One pin carries the whole swinging beam of a truck-mounted lifting arm at its lower end. Measure everything from the pin's middle; the arrangement is the same to both sides.

The frame holds the pin in 75 mm bores from 50 to 75 mm and from 169 to 238 mm. Between them runs a leg of the beam on two bronze bushes of 75 mm bore, from 76.5 to 116.5 and from 127.5 to 167.5 mm. Each leg loads the pin with up to 54 kN while it swings through 85°.

The pin must not turn or creep in the frame. An M16 screw comes in radially at 215 mm on each side, both in one line. On the cab side the outermost bush is to be greased through the pin, from its end, with an M10 × 1 nipple. Expect water, salt and grit. We build 600 arms a year.

The bushes need a hard, smooth journal in four places, together a third of the length, so I start from hardened shafting, sawn, drilled and ground. The diameter is 74.92 mm, which gives 0.08 mm of running clearance in the 75 mm bores. Bush pressure is 54,000/(75 × 80) = 9 MPa. Bending over the 94 mm gap is at most about 31 MPa, so wear governs and not strength.

The length is 476 mm, flush with the frame at both ends. Two flat-bottomed seats, 16.5 mm across and 4 mm deep, take the screws at 215 mm to each side. They lock the pin both ways without a head or a nut.

From the cab end an axial hole, tapped M10 × 1, meets a 4 mm cross drilling 82 mm in. That comes out at 156 mm from the middle, inside the outermost bush. Chamfers of 2.5 mm help the pin through eight bores in line.

The part in FreeCAD (millimetres):

```python
"""Nose pin. z runs toward the cab from the pin's other end, so its middle is at z = 238."""

import FreeCAD as App
import Part
from FreeCAD import Vector

LEG_Z = 122
CHANNEL = 94
OUTER_Z = LEG_Z + CHANNEL / 2
BIG = 75
PIN_UNDER = 0.08
SEAT_DEPTH = 4
NOSE_BOSS_LENGTH = 69


def screw_seat(d, pin, z):
    return Part.makeCylinder((d + 0.5) / 2, SEAT_DEPTH, Vector(pin / 2, 0, z), Vector(-1, 0, 0))


NOSE_SCREW_Z = 46
NOSE_PIN = 2 * (OUTER_Z + NOSE_BOSS_LENGTH)
LONG_LEAD = 2.5  # lead-in chamfer at both ends


def greaseway(length, depth):
    """A nipple's hole in a pin's end, and the cross drilling that feeds the bush."""
    d, pitch, thread = 10, 1, 9
    core = d - pitch
    bottom = length - depth - 3
    down = Vector(0, 0, -1)
    return [
        Part.makeCylinder(core / 2, depth + 3, Vector(0, 0, bottom)),
        Part.makeCylinder(d / 2, thread, Vector(0, 0, length - thread)),
        Part.makeCone(core / 2, 0, 0.3 * core, Vector(0, 0, bottom), down),
        Part.makeCylinder(4 / 2, BIG / 2, Vector(0, BIG / 2, length - depth), Vector(0, -1, 0)),
    ]


holes = greaseway(NOSE_PIN, 82) + [screw_seat(16, BIG, NOSE_PIN / 2 + s * (OUTER_Z + NOSE_SCREW_Z)) for s in (-1, 1)]

part = Part.makeCylinder((BIG - PIN_UNDER) / 2, NOSE_PIN)
part = part.makeChamfer(LONG_LEAD, [e for e in part.Edges if isinstance(e.Curve, Part.Circle)])
for hole in holes:
    part = part.cut(hole)

result = part.removeSplitter()
Part.show(result)
```
